Suction cups on a sheet gripper have to be moved whenever the blank size changes. This member carries them.

From its centre, it hangs from two frame members at x ±115, each with one M5 screw coming down from above. Below it are cup holders, each held by one M5 screw from underneath. They normally stand at x ±225 and are 30 wide; one more, for a sensor, may sit at x 0. The holders fit a member 20 wide and 20 high, and carry each cup 30 to the side of its centre line.

While the press works, the gripper waits beside the die, whose side is 260 from the centre, so stay clear of that. If the gripper lands on an obstacle, each cup pushes up with 245 N. Oil drips are normal. Yearly need: 120.

Holders that slide to any position ask for a slot along the whole length, so I use a 20 x 20 profile in 6063 with T-slots above and below, sawn to length and anodised. Both the frame screws and the holder screws pull on slot nuts, and the bar needs no holes at all.

The length is 500. A holder at x 225 ends at 240, so it is fully supported, and the bar's end stays 10 short of the die's side.

The worst load is a cup pushing up at 225 while the bar is held at 115: 245 N x 110 mm = 27 N m. With its slots cut out and its corners rounded, the section has a modulus of about 754 mm³, which gives 36 MPa. The cup also stands 30 to the side, and twists the bar with 245 N x 30 mm = 7.4 N m. With a torsion constant of about 2500 mm⁴ and a core 6.8 thick, that adds 20 MPa of shear, and the two together come to about 50 MPa. That is well within what 6063-T6 stands, so a larger profile would only add moving mass.

The part in CadQuery (millimetres):

```python
"""Cross bar."""

import cadquery as cq

PROFILE, PROFILE_SLOT = 20, (6.2, 1.8, 11, 6.6)  # 20 series T-slot: mouth, lip, width, depth
CROSS_BAR_L = 500


def t_slot(mouth, lip, width, depth):
    """Its mouth lies on the origin and it sinks toward -y."""
    half = [(mouth / 2, 0), (mouth / 2, -lip), (width / 2, -lip), (width / 2, -depth)]
    return [(-x, y) for x, y in half] + half[::-1]


groove = (
    cq.Workplane("YZ", origin=(0, 0, PROFILE / 2))
    .polyline(t_slot(*PROFILE_SLOT))
    .close()
    .extrude(CROSS_BAR_L / 2, both=True)
)

bar = (
    cq.Workplane("XY")
    .box(CROSS_BAR_L, PROFILE, PROFILE)
    .edges("|X")
    .fillet(1.5)
    .cut(groove)
    .cut(groove.mirror("XY"))
)

result = bar
```
